A basin is topped up from a tank through a small valve. As the level drops, a float sinks and its lever pushes the valve's stem up. You design the float's body; the lever exists as a flat PP plate that will follow your outline and close your open top.

Measure from the lever's pivot. The plate's underside is 1.5 mm lower, and the stem stands 14 mm behind. Opening the valve takes 0.3 N at the stem. The valve should be shut when the liquid stands about 10 mm under the pivot. The float swings down by 12 degrees.

There is room from 15 to 120 mm ahead of the pivot, 24 mm to either side of the lever's middle, and the basin's floor lies 52 mm down. The liquid is dilute chlorine disinfectant. One per robot, 2,000 a year.

This float has to be heavy enough to open the valve and still swim. I make it a moulded PP cup, 34 × 70 mm and 15 mm deep, starting 20 mm ahead of the pivot, so its middle is 55 mm out.

With 3 mm walls the cup weighs about 11 g. Hanging free, it gives 0.11 × 55 / 14 = 0.43 N at the stem, more than the 0.3 N needed, before the lever's own weight helps. Thinner walls would eat into that margin.

Its outside displaces about 33 cm³, so it carries itself and its lid while only partly sunk. The bottom lies 16.5 mm under the pivot, which puts the shut-off level about 6 mm up its side.

PP stands the chlorine and welds to a PP lever. One degree of draft lets the cup leave its mould.

CAD program (CadQuery, mm):

```python
"""Float, in the robot's coordinates: the lever's pivot lies at x = 84, y = -30, z = 447.5; ahead is +y and up is +z."""

import cadquery as cq

WALL = 3  # the cup's walls and floor, and the lever's plate
DRAFT = 1
VALVE_AT = (84, -44)
FLOAT_PIVOT = (-30, 447.5)
FLOAT_W, FLOAT_Y, FLOAT_H = 34, (-10, 60), 15
FLOOR_ROUND = 2  # the cup's inside corner, round its floor


def outline(plan, inset=0):
    """A rounded rectangle (x0, x1, y0, y1, corner radius) about its own centre, drawn in by inset."""
    x0, x1, y0, y1, r = plan
    return (
        cq.Sketch()
        .rect(x1 - x0 - 2 * inset, y1 - y0 - 2 * inset)
        .vertices()
        .fillet(r - inset)
    )


def tub(plan, top, low, inset=0):
    """An open vessel's outside, or with an inset its inside, with a rounded floor."""
    x0, x1, y0, y1, _ = plan
    return (
        cq.Workplane("XY", origin=((x0 + x1) / 2, (y0 + y1) / 2, top))
        .placeSketch(outline(plan, inset))
        .extrude(low + inset - top, taper=DRAFT)
        .faces("<Z")
        .edges()
        .fillet(FLOOR_ROUND + WALL - inset)
    )


LEVER_Z = (FLOAT_PIVOT[1] - WALL / 2, FLOAT_PIVOT[1] + WALL / 2)
FLOAT_PLAN = (VALVE_AT[0] - FLOAT_W / 2, VALVE_AT[0] + FLOAT_W / 2, *FLOAT_Y, 8)

cup = tub(FLOAT_PLAN, LEVER_Z[0], LEVER_Z[0] - FLOAT_H).cut(
    tub(FLOAT_PLAN, LEVER_Z[0], LEVER_Z[0] - FLOAT_H, WALL)
)

result = cup
```
